Seen from the room, the front of a TV stand's base should look as if it stands on two feet rather than sitting on the floor like a box. This part makes that front: it supports a floor board, 1480 mm wide, whose underside is 78 mm above the floor and which has cam bolts 210 and 620 mm each side of the middle and dowels at 588. Behind it, 15 mm end boards butt against it, centred 720.5 mm each side, with a cam 22 mm and a dowel 54 mm below its top edge; it stands on pads 3 mm high, 655 mm each side, with about 300 N on each, and 20,000 a year are needed.

The two-footed look comes from a shallow arch, 870 mm wide and 25 mm high, with a flat crown that curves down to the floor line at a 73 mm radius. The pads at 655 mm sit well outside it.

The board is 15 mm melamine-faced MDF, 75 mm high, which with the 3 mm pads fills the 78 mm. Above the arch 50 mm of board remains. The cams at 210 mm are bored from the rear, 24 mm below the top edge, and still have 18.5 mm of board between them and the arch.

The end boards' bolt holes are blind, 12 mm deep, so nothing shows in front. The ends get 1 mm PVC band. The arch's underside stays bare, since nobody sees or touches it that near the floor.

The part in CadQuery (millimetres):

```python
"""Front plinth, with its arch. The origin is the middle of the board, 40.5 mm above the floor; z is up and the rear faces +y."""

import cadquery as cq

HANDS = (-1, 1)  # left and right
BOARD = 15  # every board is MDF that is bought with melamine faces
BAND_T = 1  # PVC band on the edges that are seen or touched; the boards' sizes include it
WIDTH = 1480
PLINTH_H = 75
ARCH_W, ARCH_H, ARCH_RUN = 870, 25, 55
END_INSET = 12  # keeps the end plinths' cam bolts three diameters from the boards' ends
GLIDE_H = 3
GLIDE_X = 655
GLIDE_SINK = 0.6  # keeps each glide's screw clear of the floor
CAM_D, CAM_DEPTH, CAM_EDGE = 15, 12, 24  # the standard bore for a 15 mm cam and a 24 mm bolt
BOLT_BORE, BOLT_PILOT, BOLT_DEPTH = 8, 5, 12
DOWEL_D, DOWEL_L, DOWEL_IN_FACE, DOWEL_AIR = 6, 30, 9, 1
SMALL_SCREW = (3, 20)
PLINTH_CAM_X, PLINTH_DOWEL_X, CORNER_CAM_DROP = (-620, -210, 210, 620), (-588, 588), 22
GRID = 32  # from a cam to its dowel
INSIDE = WIDTH / 2 - BOARD
SIDE_X = INSIDE + BOARD / 2
PLINTH_Z = GLIDE_H + PLINTH_H / 2
END_X = SIDE_X - END_INSET
CORNER_CAM_Z = PLINTH_H / 2 - CORNER_CAM_DROP

# Half of the arch, from the middle of its soffit to the toe, then mirrored
arch = (
    cq.Workplane("XZ")
    .moveTo(0, ARCH_H - PLINTH_H / 2)
    .lineTo(ARCH_W / 2 - ARCH_RUN, ARCH_H - PLINTH_H / 2)
    .tangentArcPoint((ARCH_W / 2, -PLINTH_H / 2), relative=False)
    .lineTo(0, -PLINTH_H / 2)
    .close()
    .extrude(BOARD / 2, both=True)
    .mirror("YZ", union=True)
)

plinth = cq.Workplane("XY").box(WIDTH - 2 * BAND_T, BOARD, PLINTH_H).cut(arch)

# Planes to drill from; on the rear face and the underside, the local y is the cabinet's x
top_edge = cq.Workplane("XY", origin=(0, 0, PLINTH_H / 2))
rear_face = cq.Workplane("ZX", origin=(0, BOARD / 2, 0))
glide_heads = cq.Workplane("YX", origin=(0, 0, GLIDE_SINK - PLINTH_Z))

# Holes in the top edge, and the cams' bores in the rear face
plinth = (
    plinth.copyWorkplane(rear_face)
    .pushPoints([(PLINTH_H / 2 - CAM_EDGE, x) for x in PLINTH_CAM_X])
    .hole(CAM_D, CAM_DEPTH)
    .copyWorkplane(top_edge)
    .pushPoints([(x, 0) for x in PLINTH_CAM_X])
    .hole(BOLT_BORE, CAM_EDGE - CAM_D / 4)
    .copyWorkplane(top_edge)
    .pushPoints([(x, 0) for x in PLINTH_DOWEL_X])
    .hole(DOWEL_D, DOWEL_L - DOWEL_IN_FACE + DOWEL_AIR)
)

# Blind holes in the rear face, for the end plinths' cam bolts and dowels
plinth = (
    plinth.copyWorkplane(rear_face)
    .pushPoints([(CORNER_CAM_Z, s * END_X) for s in HANDS])
    .hole(BOLT_PILOT, BOLT_DEPTH)
    .copyWorkplane(rear_face)
    .pushPoints([(CORNER_CAM_Z - GRID, s * END_X) for s in HANDS])
    .hole(DOWEL_D, DOWEL_IN_FACE + DOWEL_AIR)
)

# Pilot holes for the glides' wood screws
plinth = (
    plinth.copyWorkplane(glide_heads)
    .pushPoints([(0, s * GLIDE_X) for s in HANDS])
    .hole(round(0.7 * SMALL_SCREW[0], 1), SMALL_SCREW[1])
)

result = plinth
```
